Job: hold one end of a 12 mm plated steel rod, on which a table leaf turns, against the side of a wooden frame rail.

Datum: the rod's axis, which meets the rail's face squarely; the rod stops 0.5 mm short of it. The rail is 22 mm thick walnut. Its face reaches from 7 mm above the axis to 57 mm below, and nothing may stand out of its far side. The table top slides over 13 mm above the axis. The leaf's edge is 30 mm from the rail, and comes 3.4 mm nearer in damp months.

Leaning on the leaf puts up to 270 N on the rod's end, upwards or downwards. The rod may turn in your part, dry, half a turn at a time. Two per table, 600 a year. The leaf, rod and both brackets go in together from above, and the brackets are then fastened from inside the frame.

Between the rail and a swollen leaf there is 26.6 mm, so a 25 mm thick block fits. I mill it from acetal sheet, which lets the rod turn dry in a 12.3 mm bore.

The block is 56 mm wide. It rises 10 mm above the axis, 3 mm under the sliding top, and reaches 30 mm below, where the rail has wood for the screws. These sit 20 mm under the axis, 38 mm apart.

A downward load tries to tip the block off the rail about its lower edge, 10 mm below the screws. If the rod bears right at the inner face, 270 × 25/10 = 675 N, or about 340 N a screw, which 15 mm of thread in walnut holds.

Counterbores 10 mm wide and 5 mm deep let 4 × 35 mm screws reach that depth and still end 7 mm short of the rail's far side. All the screw holes open on the inner face, where the driver comes from. The corners are rounded to 5 mm.

The model, in CadQuery:

```python
"""Bracket, drawn lying on the rail's face (z = 0): the rod's axis is the Z axis, and Y points up in the table."""

import cadquery as cq

CLEAR_4 = 4.5
SINK_4 = 8
ROD_HOLE = 12.3
BLOCK_T, BLOCK_W, BLOCK_R, BLOCK_SCREW_Y = 25, 56, 10, 19  # cut from 25 mm acetal sheet
BRACKET_DROP, BRACKET_SCREW_DROP, BRACKET_R = 30, 20, 5
BRACKET_BORE, BRACKET_SINK = 10, 5  # counterbores, so that 4 x 35 screws reach 15 mm into the rail
BOTH = (-1, 1)

BRACKET_HOLES = [(s * BLOCK_SCREW_Y, -BRACKET_SCREW_DROP) for s in BOTH]

bracket = (
    cq.Workplane("XY")
    .center(0, (BLOCK_R - BRACKET_DROP) / 2)
    .rect(BLOCK_W, BLOCK_R + BRACKET_DROP)
    .extrude(BLOCK_T)
    .edges("|Z")
    .fillet(BRACKET_R)
    .faces(">Z")
    .workplane(origin=(0, 0, 0))
    .hole(ROD_HOLE)
    .faces(">Z")
    .workplane(origin=(0, 0, 0))
    .pushPoints(BRACKET_HOLES)
    .hole(BRACKET_BORE, BRACKET_SINK)
    .faces(">Z")
    .workplane(offset=-BRACKET_SINK, origin=(0, 0, 0))
    .pushPoints(BRACKET_HOLES)
    .cskHole(CLEAR_4, SINK_4, 90)
)

result = bracket
```
